Please design the long member along each side of the cargo frame on our tracked carrier. Measure from its mid-length and from its centre height.

Seven cross bearers, 40 mm square, meet its inner face at 0, ±243, ±485 and ±640 mm, level with it top and bottom. On the outer face, joint plates 56 mm wide at ±485 carry the frame on the track modules. Gate ears lie against the last 60 mm at each end, which finishes flush with the end bearers at ±660.

The payload is 500 kg. At worst it all stands on the middle bearer, which puts 2.45 kN on each side member at 0. The frame lives outdoors in mud and rain. We need 400 a year.

The member is a beam on two supports 970 mm apart with 2.45 kN in the middle: 2.45 × 970 / 4 = 595 N m.

I take hollow section 40 high, 30 wide and 2 thick in S355. Its section modulus is about 2,750 mm³, so the stress is 216 MPa. A 30 mm square tube of the same wall reaches about 328 MPa, too near the 355 MPa yield for a vehicle that bounces. The 40 mm height also matches the bearers, so top and underside stay level for the deck.

The tube is sawn square at 1,320 mm and needs nothing else. Bearers, joint plates and ears are all welded to its flat faces, so no hole weakens it at mid-span. The ends stay open and let water out. It is powder coated with the finished frame.

CAD program (CadQuery, mm):

```python
"""Side tube."""

import cadquery as cq

TUBE_WALL = 2
DECK_END = 660
DECK_H = 40
SIDE_TUBE_W = 30


def tube(plane, wide, high, wall, length):
    """Hollow section to EN 10219, with corners of twice the wall."""
    outer = cq.Workplane(plane).rect(wide, high).extrude(length / 2, both=True).edges("|X").fillet(2 * wall)
    inner = (
        cq.Workplane(plane)
        .rect(wide - 2 * wall, high - 2 * wall)
        .extrude(length / 2, both=True)
        .edges("|X")
        .fillet(wall)
    )
    return outer.cut(inner)


result = tube("YZ", SIDE_TUBE_W, DECK_H, TUBE_WALL, 2 * DECK_END)
```
